- A cover that closes the underside of a robot's round torso, where it sits on a narrow column.
- Datum: column axis; heights above the floor.
- Torso floor: 184 mm radius, underside at 930 mm. Four pillars with M4 threads hang from it and end at 895 mm, at (±92, 0) and (0, ±100). Six M6 cap screw heads, 10 mm across, also hang from it, down to 924 mm; the outermost two are centred at 170 mm radius.
- The torso is lowered onto the column with this cover already fitted. The column's head plate, 142 x 110 mm, must pass through it.
- Below, the column's trim ends at 890 mm in a neck of 156 x 126 mm, long sides parallel to the head plate's.
- The torso's side shell starts at 190 mm radius, 928 mm high.
- Carries only itself; bumped and wiped now and then.
- Quantity: two a year.

It is a wide, shallow, light cover, 372 mm across. Vacuum forming suits it: one simple form, ABS sheet, and trimming on the router.

The flat bottom lies at 892 mm and its 3 mm sheet rests on the pillar ends at 895. From 126 mm radius the wall rises as a cone to 186 mm at 926 mm. That slope, 60° from vertical, releases easily from the form, and a 24 mm outside radius at its foot avoids a sharp corner where sheet would thin. The rim stops 4 mm below the torso floor and inside the side shell.

The two outermost screw heads set the cone's radii. At 924 mm the heads' chamfered ends reach 174.5 mm radius, and the wall's inside is at 176.4 mm, which leaves the heads about 0.9 mm, measured square to the wall. With both radii 2 mm smaller, the inside would be at 174.4 mm there, and the wall would touch the heads.

Because the torso comes down with the cover on, it can stay one piece. Its opening is 146 x 114 mm, 2 mm clear of the head plate on every side. The column's neck is larger, 156 x 126 mm, and ends 2 mm below, so it hides the routed edge.

Four 4.5 mm holes take M4 button screws from below.

The part in CadQuery (millimetres):

```python
"""Dish."""

import math
import cadquery as cq

DISH = dict(rim=(186, 926), foot=(126, 892), t=3, screws=((92, 0), (-92, 0), (0, 100), (0, -100)))
CORE = dict(head=(142, 110))
CLEAR = {4: 4.5}


def dish_body(wall, past=0):
    (r1, z1), (r0, z0) = DISH["rim"], DISH["foot"]
    slope = (r1 - r0) / (z1 - z0)

    def wide(z):
        return r0 + slope * (z - z0) - wall * math.hypot(1, slope)

    return (
        cq.Workplane("XZ")
        .polyline([(0, z0 + wall), (wide(z0 + wall), z0 + wall), (wide(z1 + past), z1 + past), (0, z1 + past)])
        .close()
        .revolve(360, (0, 0), (0, 1))
        .faces("<Z")
        .edges()
        .fillet(24 - wall)
    )


def dish_opening():
    return (
        cq.Workplane("XY", origin=(0, 0, DISH["foot"][1]))
        .rect(CORE["head"][0] + 4, CORE["head"][1] + 4)
        .extrude(DISH["rim"][1] - DISH["foot"][1])
        .edges("|Z")
        .fillet(12)
    )


screw_holes = (
    cq.Workplane("XY", origin=(0, 0, DISH["foot"][1]))
    .pushPoints(DISH["screws"])
    .circle(CLEAR[4] / 2)
    .extrude(DISH["t"])
)

dish = dish_body(0).cut(dish_body(DISH["t"], 1)).cut(dish_opening()).cut(screw_holes)

result = dish
```
